Endless drive track for one side of a pool robot; 40,000 a year.

It runs between the flanges of its end wheels, 160.5 and 183.6 mm from the robot's centre line. Positions are y from mid-length, z from the ground side of the track.
- It runs round toothed wheels at y = ±169, z = 35 (18 teeth, module 3) and over the drive pulley at y = 0, z = 127 (14 teeth).
- Plain guide wheels of 21 mm radius at y = ±56.2, z = 103.9 press its outside. There it also drives a 27-tooth wheel at y = 0, z = 63.
- The wheels' tooth gaps are 6 mm wide at the rim, 3.2 at the root, and end 5.4 mm inside the pitch line.
- Its outside must reach 8 mm beyond the pitch line.
- Centres are fixed; nothing tensions it.
- Drive torque is 2 N m, 3.2 at peak. It must grip tiled steps in chlorinated water.

With fixed centres the track has to supply its own tension, so it must be elastic. It is moulded in TPU of 95 Shore A as a closed loop, about 932 mm long on a path of 939 mm. Stretching it on by 7 mm gives about 28 N.

The band is 22 mm wide, which leaves it 1.1 mm of play between the flanges. It is 3.5 mm thick at the inboard edge and 3 at the outboard one, which makes 72 mm². At peak torque it carries 3.2 / 0.021 = 152 N, or 152 / 72 = 2.1 MPa.

Inside are 100 teeth. At the inboard edge, where they are largest, they are 4.6 mm wide at the foot and 2.2 at the tip, and end 5.2 mm inside the pitch line, 0.2 mm clear of the wheels' roots. Every second tooth has a cleat behind it that reaches the required 8 mm. With half as many cleats as teeth, the band between them stays free to bend. The cleats' outboard corner is bevelled.

The loop is moulded in the shape in which it lies on the wheels, parted at its inboard edge. Its walls stand 22 mm deep in the mould, where TPU would cling to parallel ones. So they have 0.6 degrees of draft, which takes 0.23 mm off each by the outboard edge; only on the cleats' ends is it added, from 8 mm at the bevel to 8.2 at the inboard edge, so that they keep the required reach. Where the guide wheels press on it, the soft track gives those 0.2 mm.

CAD program (build123d, mm):

```python
"""Track. TPU of 95 Shore A, at its free length. X and Y are the brief's y and z; Z is the distance from the robot's centre line."""

import functools
import math
from build123d import *

DRAFT = 0.6  # degrees; the track's walls narrow by it from the inboard edge to the outboard one
ROLLER_Y, ROLLER_Z = 169, 35
TRACK_IN, TRACK_OUT = 161, 183
TRACK_MODULE, CLEAT = 3, 8  # the cleats reach at least so far outside the pitch line
TRACK_TEETH, TRACK_BAND, TOOTH_TIP = 100, (-1.5, 2), 5.2  # the band's faces, and the teeth's tips inside the pitch line, at the inboard edge
TRACK_SHORT = 1.2  # the track falls so far short of each roller and of the pulley: stretched on by 7 in 939, it pulls 28 N
WHEEL_TEETH, PULLEY_TEETH, IDLER_TEETH = 18, 14, 27
BRUSH_MODULE, BRUSH_GEAR_TEETH, PINION_TEETH = 1.5, 42, 14  # gears from the 27-tooth wheel to a brush below it; they set that wheel's height
BRUSH_Z = 21
PULLEY_Z = 127
IDLER_Z = BRUSH_Z + BRUSH_MODULE * (BRUSH_GEAR_TEETH + PINION_TEETH) / 2
GUIDE_R, GUIDE_ANGLE = 21, 36  # each guide wheel holds the track on the 27-tooth wheel, at this angle over its centre
GUIDE_REACH = TRACK_MODULE * IDLER_TEETH / 2 + CLEAT + GUIDE_R
GUIDE_Y, GUIDE_Z = GUIDE_REACH * math.cos(math.radians(GUIDE_ANGLE)), IDLER_Z + GUIDE_REACH * math.sin(math.radians(GUIDE_ANGLE))
SIDE = Plane.YZ


def polar(r, degrees, about=(0, 0)):
    return about[0] + r * math.cos(math.radians(degrees)), about[1] + r * math.sin(math.radians(degrees))


def outline(corners, inset=0):
    """A closed wire through corners (u, v) or (u, v, radius), moved inward by inset."""
    if callable(corners):
        return corners(inset)
    points = [Vector(*c[:2]) for c in corners]
    hand = math.copysign(1, sum(a.cross(b).Z for a, b in zip(points, points[1:] + points[:1])))
    bends = []
    for k, corner in enumerate(corners):
        come, go = (points[k] - points[k - 1]).normalized(), (points[(k + 1) % len(points)] - points[k]).normalized()
        turn = math.atan2(come.cross(go).Z, come.dot(go))
        at = points[k] + Vector(0, 0, hand).cross(come + go) * (inset / (1 + come.dot(go)))
        r = max(corner[2] - inset * hand * math.copysign(1, turn), 0.2) if corner[2:] and corner[2] else 0
        leg = r * math.tan(abs(turn) / 2)
        bends.append((at - come * leg, at + (go - come).normalized() * r * (1 / math.cos(turn / 2) - 1) if r else None, at + go * leg))
    edges = []
    for (start, middle, end), following in zip(bends, bends[1:] + bends[:1]):
        if middle is not None:
            edges.append(Edge.make_three_point_arc(start, middle, end))
        edges.append(Edge.make_line(end, following[0]))
    return Wire(edges)


def prism(corners, h0, h1, on=Plane.XY, draft=DRAFT, inset=0):
    """The outline carried from height h0 to h1 over a plane, narrowing by the draft as it goes."""
    ends = ((h0, inset), (h1, inset + abs(h1 - h0) * math.tan(math.radians(draft))))
    return Solid.make_loft([outline(corners, i).moved(on.offset(h).location) for h, i in ends], ruled=True)


def pitch_r(teeth):
    return TRACK_MODULE * teeth / 2


TRACK_ROUND = [((ROLLER_Y - TRACK_SHORT, ROLLER_Z), pitch_r(WHEEL_TEETH)), ((GUIDE_Y, GUIDE_Z), -GUIDE_R - CLEAT), ((0, PULLEY_Z - TRACK_SHORT), pitch_r(PULLEY_TEETH)),
               ((-GUIDE_Y, GUIDE_Z), -GUIDE_R - CLEAT), ((TRACK_SHORT - ROLLER_Y, ROLLER_Z), pitch_r(WHEEL_TEETH))]  # centres and pitch radii, negative where the cleats run on the wheel


def track_line(out=0):
    """The track's pitch line in (y, z), or a line so far outside it, from the middle of the lower run."""
    normals = []
    for (a, ra), (b, rb) in zip(TRACK_ROUND[-1:] + TRACK_ROUND, TRACK_ROUND):
        normals.append(math.degrees(math.atan2(b[1] - a[1], b[0] - a[0]) - math.acos((ra - rb) / math.dist(a, b))))
    edges, start = [], (0, ROLLER_Z - pitch_r(WHEEL_TEETH) - out)
    last = start
    for (centre, r), on, off in zip(TRACK_ROUND, normals, normals[1:] + normals[:1]):
        sweep = (off - on) % 360 - 360 * (r < 0)
        arc = [polar(r + out, on + sweep * k / 2, centre) for k in range(3)]
        edges += [Edge.make_line(last, arc[0]), Edge.make_three_point_arc(*arc)]
        last = arc[2]
    return Wire(edges + [Edge.make_line(last, start)])


@functools.cache
def track_teeth():
    """Where each inner tooth lies on the pitch line; every second one has a cleat behind it."""
    line = track_line()
    return [Location(line.position_at(k / TRACK_TEETH), math.degrees(math.atan2((way := line.tangent_at(k / TRACK_TEETH)).Y, way.X))) for k in range(TRACK_TEETH)]


inner, outer = TRACK_BAND
band = prism(lambda inset: track_line(outer - inset), TRACK_IN, TRACK_OUT) - prism(lambda inset: track_line(inner + inset), TRACK_IN, TRACK_OUT)
tooth = prism([(-2.56, -inner - 0.8), (2.56, -inner - 0.8), (1.1, TOOTH_TIP), (-1.1, TOOTH_TIP)], TRACK_IN, TRACK_OUT)  # rooted so deep that it still meets the band at the outboard edge
reach = CLEAT + 0.2  # of the cleats at the inboard edge; the draft leaves 8 at the bevel
bevelled = prism([(-CLEAT - 1, TRACK_IN), (0, TRACK_IN), (0, TRACK_OUT), (3 - CLEAT, TRACK_OUT), (-CLEAT - 1, TRACK_OUT - 4)], -5, 5, SIDE, 0)
cleat = prism([(-1.8, -reach), (1.8, -reach), (3.4, 1.2 - outer), (-3.4, 1.2 - outer)], TRACK_IN, TRACK_OUT) & bevelled
with BuildPart() as track:
    add(band)
    with Locations(*track_teeth()):
        add(tooth)
    with Locations(*track_teeth()[::2]):
        add(cleat)

result = track.part
```
